An LCD glass has to be held down on two rubber connector strips, and framed for the reader. Datum: the middle of the circuit board's front face, z forward, mm.

The glass has two bonded plates. The front one is 74 x 40.2, from z 7.8 to 8.9; the rear one is 77.2 x 33.8, from z 6.7 to 7.8. The strips lie under the front plate at y ±18.5, 74 long, and push up with about 35 N each. The glass may shift no more than 0.15 either way in x or y.

The board is 1.2 thick, with slots of 3.4 x 1 at x -25, 0, 25 and y ±20.5, and ground lands behind them, outward of the slots. Tracks cross its front and must not be touched. Show at least 55 x 22 of the glass, within the lit area of 73 x 28. Nothing may pass z 10. Indoor air; 2,000 a year for ten years.

About 70 N of strip force must be held for years by something thin, so this is 0.5 mm DC01 steel, stamped and nickel plated. Ten years make 20,000 pieces, enough to consider a progressive die.

The top is at 9.8 mm. Two ribs, sunk 0.4 mm at y ±18.5, bring its underside down to the glass at 8.9 mm, directly over the strips, so the glass is squeezed and not bent.

The long walls stand 40.5 mm apart inside and the end lips 77.5 mm, which gives the glass 0.15 mm each way. The lips reach down to 7.3 mm, enough to catch the edge of the rear plate. Walls and lips stop short of the corners, so each of them is a plain bend.

The walls end 0.3 mm above the board to clear the tracks. Six 3 mm tabs go on through the slots and fold outward 1.8 mm onto the ground lands, at about 12 N each. The window is 62 x 25.5 mm, inside the lit area.

CAD program (build123d, mm):

```python
"""Display bezel. Its tabs are straight as stamped, and folded once they have passed the board."""

from build123d import *

LCD_T = 1.2
BEZEL_L, BEZEL_W, BEZEL_H, BEZEL_T, BEZEL_R, CORNER_R = 78.5, 41.5, 9.8, 0.5, 0.8, 1
WALL_L, LIP_W, LIP_H = 74, 35.6, 2.5  # the bezel's long walls and short end lips
WALL_GAP = 0.3  # the walls clear the board's tracks
WINDOW = (62, 25.5, 1)
RIB_L, RIB_W, RIB_H, RIB_SPAN = 71.5, 1.8, 0.4, 37  # sunk ribs press the glass onto the strips
NOTCH, NOTCH_H, NOTCH_SPAN = (2.2, 1.4), 1.2, 50
TABS, TAB_L, TAB_PITCH, TAB_FOLD = 3, 3, 25, 1.8  # folded outward behind the board


def grid(at, dx, dy, nx, ny):
    """Points about a middle, column by column from the upper left."""
    return [(at[0] + (i - (nx - 1) / 2) * dx, at[1] - (j - (ny - 1) / 2) * dy) for i in range(nx) for j in range(ny)]


TAB_POINTS = grid((0, 0), TAB_PITCH, BEZEL_W - BEZEL_T, TABS, 2)
folded = True

y, bend = (BEZEL_W - BEZEL_T) / 2, BEZEL_R - BEZEL_T / 2
with BuildPart() as bezel:
    for plane, width, drop, length in ((Plane.YZ, BEZEL_W, BEZEL_H - WALL_GAP, WALL_L), (Plane.XZ, BEZEL_L, LIP_H, LIP_W)):
        with BuildSketch(plane):  # a folded channel each way
            with Locations((0, BEZEL_H - drop)):
                RectangleRounded(width, 2 * drop, BEZEL_R)
                RectangleRounded(width - 2 * BEZEL_T, 2 * (drop - BEZEL_T), BEZEL_R - BEZEL_T, mode=Mode.SUBTRACT)
                Rectangle(width, drop, align=(Align.CENTER, Align.MAX), mode=Mode.SUBTRACT)
        extrude(amount=length / 2, both=True)
    fillet(bezel.edges().filter_by(Axis.Z).group_by(Axis.Z)[-1], CORNER_R)  # corner reliefs
    for down, mode in ((BEZEL_T, Mode.ADD), (0, Mode.SUBTRACT)):
        with BuildSketch(Plane.XY.offset(BEZEL_H - down)):
            with GridLocations(0, RIB_SPAN, 1, 2):
                SlotOverall(RIB_L, RIB_W)
        extrude(amount=-RIB_H, taper=45, mode=mode)
    with BuildSketch(Plane.XY.offset(BEZEL_H)):
        RectangleRounded(*WINDOW)
        with GridLocations(NOTCH_SPAN, BEZEL_W, 2, 2):
            SlotOverall(*NOTCH)
    extrude(amount=-NOTCH_H, mode=Mode.SUBTRACT)
    with BuildSketch(*[Plane.YZ.offset(x) for x, _ in TAB_POINTS[::2]]):
        with BuildLine():
            tab = FilletPolyline((y, WALL_GAP), (y, -LCD_T - BEZEL_T / 2), (BEZEL_W / 2 + TAB_FOLD, -LCD_T - BEZEL_T / 2), radius=bend)
            if not folded:
                Line((y, WALL_GAP), (y, WALL_GAP - tab.length), mode=Mode.REPLACE)
        trace(line_width=BEZEL_T)
        mirror(about=Plane.YZ)
    extrude(amount=TAB_L / 2, both=True)

result = bezel.part
```
